When a pool cleaner is lifted out, the water in its hull must run off through the floor; under water the same openings must shut by themselves, or the pump would draw through them and bypass the inlet. Each of the two drains has seven slots, 22 × 6, side by side at 10 mm pitch. In front of them is a row of three 4 mm holes, 28 apart, in the 2.5 mm floor. From that row the slots run from 10 to 32 mm rearward. The pool's floor passes 12 mm below. Chlorine, sand and sun act on it for years, and 40,000 a year are required.

No spring or hinge is needed if a rubber sheet hangs under the slots. The pump's suction pulls it up against the floor and closes them. In air, its own weight and the water above bend it open.

The sheet is 42 × 76 mm and overlaps the field of slots by 4 mm at the rear and 5 mm at each side. At 1.5 mm it is soft enough to droop, yet it spans the 6 mm slots without being sucked in, and it leaves 10.5 mm to the pool's floor.

Three plugs along the front edge hold it. Their tapered tails are pulled up through the 4 mm holes until 5.2 mm shoulders snap over the 2.5 mm floor, so there are no screws to rust or lose. A bare taper, 3 mm long with a 2 mm tip, is too short to pull: where it reaches 4 mm and wedges in the hole, only 1.9 mm of tip lies ahead of it, and it ends 0.6 mm below the floor's upper face. So each taper runs out into a tail 3 mm thick and 15 mm long, of which 13.9 mm stands above the floor when the taper wedges. It is gripped from inside the hull and cut off above the shoulder once that has snapped in, since the filter basket hangs only 12.5 mm over the floor.

Sheet and plugs are pressed together in EPDM, which stands chlorine and sun. The plugs strip out of the mould.

CAD program (FreeCAD, mm):

```python
"""Drain flap."""

import FreeCAD as App
import Part
from FreeCAD import Vector

WALL = 2.5
DRAIN_X = 143
DRAIN_PLUG_X = 122
DRAIN_PLUG_PITCH = 28

PLUG_D = 4
FLAP_T = 1.5
TAIL_D = 3
TAIL_L = 15  # drawn as moulded; cut off above the shoulder once the plug is in


def rubber_plug(grip):
    """A rubber plug that is pulled by its tail through a wall of that thickness."""
    r = PLUG_D / 2
    stem = Part.makeCylinder(r, grip)
    shoulder = Part.makeCylinder(r + 0.6, 0.5, Vector(0, 0, grip))
    taper = Part.makeCone(r + 0.6, TAIL_D / 2, 3, Vector(0, 0, grip + 0.5))
    tail = Part.makeCylinder(TAIL_D / 2, TAIL_L, Vector(0, 0, grip + 3.5))
    return stem.multiFuse([shoulder, taper, tail])


x0 = -6
x1 = DRAIN_X - DRAIN_PLUG_X + 15
width = 76
plugs = [k * DRAIN_PLUG_PITCH for k in (-1, 0, 1)]
grip = WALL

part = Part.makeBox(x1 - x0, width, FLAP_T, Vector(x0, -width / 2, -FLAP_T))
part = part.makeFillet(5, [e for e in part.Edges if e.BoundBox.ZLength > FLAP_T / 2])
part = part.multiFuse([rubber_plug(grip).translated(Vector(0, y, 0)) for y in plugs])

result = part.removeSplitter()
Part.show(result)
```
